- A ring round each end of a folding knife's pivot, between a small metal head and a laminate handle side. It spreads the head's pull, and it is the one touch of orange on a dark green handle.
- Datum: its seat in the laminate, on the pivot axis.
- Seat: flat-bottomed pocket, 9.1 mm across, over 1 mm of laminate with a 4.1 mm hole.
- The handle's surface lies 1.7 mm above the seat at the axis, and 1.5 at 4.5 mm toward spine or belly.
- Head: 5.5 mm across, 1.1 high at the side, plus a 0.3 dome. Its shank is 3.97 mm.
- The head mustn't stand out and catch in a pouch.
- Room: 3 mm above the seat.
- The screw is only run in until side play is gone.
- Sweat, blood, rinsing.
- 4,000 a year, two per knife.

The colour points to aluminium, which anodises and dyes well. The ring is turned from 6061-T6 bar.

At 9 mm across with a 4.2 mm bore it bears on 50 mm² of laminate. The bare head would have about 11. A 0.6 mm floor carries the head, which sits in a recess 5.6 mm across and 1.4 deep. The ring is thus 2 mm high, and the top of the dome comes level with its rim.

That leaves it 0.3 mm proud of the handle at the axis. A bevel, 1.1 mm wide and 0.5 deep, brings the outer edge down to 1.5 mm, level with the surface toward spine and belly and below it elsewhere, so there is no step to catch. A 0.2 mm chamfer breaks the edge of the recess. The 0.1 mm of play in the pocket and round the head leaves room for the anodic coat.

The model, in FreeCAD:

```python
"""Collar."""

import FreeCAD as App
import Part
from FreeCAD import Vector

COLLAR_D, COLLAR_H, COLLAR_FLOOR, COLLAR_BEVEL, COLLAR_LIP = 9, 2, 0.6, (1.1, 0.5), 0.2
COLLAR_BORE = 4.2
HEAD_D = 5.5
SLIP = 0.1  # play of collars and heads in their seats

r, (run, drop) = COLLAR_D / 2, COLLAR_BEVEL
bore, recess = COLLAR_BORE / 2, (HEAD_D + SLIP) / 2

points = [
    (bore, 0), (r, 0), (r, COLLAR_H - drop), (r - run, COLLAR_H), (recess + COLLAR_LIP, COLLAR_H),
    (recess, COLLAR_H - COLLAR_LIP), (recess, COLLAR_FLOOR), (bore, COLLAR_FLOOR),
]
profile = Part.makePolygon([Vector(x, 0, z) for x, z in points + points[:1]])

result = Part.Face(profile).revolve(Vector(0, 0, 0), Vector(0, 0, 1), 360)
Part.show(result)
```
